- Bolts one end of a tie bar to a column, so that the bar can come off for transport.
- Datum: centre of the bolting face, x horizontal, y vertical.
- Column side: a welded pad, 180 × 200 mm and 15 mm thick, with M12 threads at x = ±70, y = ±80.
- Bar side: a 90 × 90 × 3 mm tube stub, welded on centrally and closed at its other end by the bar.
- Load: 1.1 kN along x, acting 215 mm out from the bolting face.
- The screws are turned from the bar's side with a hexagon key.
- Indoor, hot and dusty; 80 pieces a year.

The load gives 1.1 × 0.215 = 0.24 kN m, which the screws take as 1.7 kN a side over their 140 mm spacing. They stand 25 mm outside the tube's wall, so bending is small: 42 N m on a 200 × 12 mm section is 9 MPa.

The plate is laser-cut from 12 mm S235 to the pad's own 180 × 200 mm outline, so the edges line up. At this thickness an M12 × 25 screw reaches 13 mm into the 15 mm pad and does not touch the column. The 13.5 mm holes take up small errors in a long welded bar. An 18 mm screw head clears the tube by 16 mm. The 22 mm hole in the middle vents the stub. The flange is painted with the bar after welding.

CAD program (CadQuery, mm):

```python
"""Tie flange."""

import cadquery as cq

CLEAR = {5: 5.5, 6: 6.6, 8: 9, 10: 11, 12: 13.5, 16: 17.5, 20: 24}
ANCHOR_D = 22
TIE_PLATE = (180, 200)
TIE_FLANGE_T = 12
TIE_BOLTS = (140, 160)


def plate(length, width, thickness, corner=3):
    return (
        cq.Workplane("XY")
        .box(length, width, thickness, centered=(True, True, False))
        .edges("|Z")
        .fillet(corner)
    )


result = (
    plate(*TIE_PLATE, TIE_FLANGE_T)
    .faces(">Z")
    .workplane(origin=(0, 0, TIE_FLANGE_T))
    .rarray(*TIE_BOLTS, 2, 2)
    .hole(CLEAR[12])
    .faces(">Z")
    .workplane(origin=(0, 0, TIE_FLANGE_T))
    .hole(ANCHOR_D)  # vent
)
```
